This is the pivot on which a mower's swing blade hangs below its rotating bar.

- Bar: 8 mm thick, with a 14 mm hole for the pivot.
- Blade: 5 mm thick, with a 22.4 mm hole. It hangs directly under the bar and must swing freely after the pivot is tightened.
- The blade pulls outward with 4.6 kN at 3,300 rpm, and stones add shocks. No fastener may carry this pull.
- Nothing may reach more than 5 mm below the blade, which can run 20 mm above the ground, and nothing there may be worn away by sand and so let the blade drop.
- It is changed with hand tools when worn.
- 800 a year.

The part is a stepped sleeve, so it is turned from bar in one piece. A 14 mm spigot, 7.5 mm long, fits the bar's hole closely and takes the pull. It stops short of the far face, so the nut clamps the bar against the bush's shoulder.

The blade runs on a 22 mm journal, 5.4 mm long. That leaves 0.4 mm of end play however hard the screw is tightened. Below it a 32 mm flange, 3 mm thick, holds the blade up.

A countersunk M10 screw passes through the 10.2 mm bore. Its head is sunk in the flange and journal, out of the way of sand and stones. The spigot's ring is then the weakest section: 4,600 / 71 mm² = 65 MPa in shear. Quenched and tempered 42CrMo4 leaves a wide margin for shocks and resists wear at the journal. It is blackened, since paint would spoil the fits.

The model, in FreeCAD:

```python
"""Blade bush."""

import FreeCAD as App
import Part
from FreeCAD import Vector

SUNK_HEAD = {5: 11.2, 10: 22.4}  # ISO 10642
BLADE_BUSH_D, BLADE_BUSH_L, BLADE_BUSH_FLANGE, BLADE_BUSH_SPIGOT, BLADE_BOLT_HOLE, SPIGOT_PLAY = 22, 5.4, (32, 3), (14, 7.5), 10.2, 0.04


def turned(profile):
    """A solid of revolution about z through points (radius, z)."""
    points = [Vector(r, 0, z) for r, z in profile]
    section = Part.Face(Part.makePolygon(points + points[:1]))
    return section.revolve(Vector(0, 0, 0), Vector(0, 0, 1), 360)


def blade_bush_profile():
    bore, r, (flange_d, flange_t) = BLADE_BOLT_HOLE / 2, BLADE_BUSH_D / 2, BLADE_BUSH_FLANGE
    spigot, high, low = (BLADE_BUSH_SPIGOT[0] - SPIGOT_PLAY) / 2, BLADE_BUSH_SPIGOT[1], -BLADE_BUSH_L - flange_t
    sink = SUNK_HEAD[10] / 2  # 90 degree countersink
    return [(bore, low + sink - bore), (sink, low), (flange_d / 2 - 1.5, low), (flange_d / 2, low + 1.5), (flange_d / 2, -BLADE_BUSH_L), (r, -BLADE_BUSH_L), (r, -0.3), (r - 0.3, 0), (spigot, 0),
            (spigot, high - 0.5), (spigot - 0.5, high), (bore, high)]


result = turned(blade_bush_profile())
Part.show(result)
```
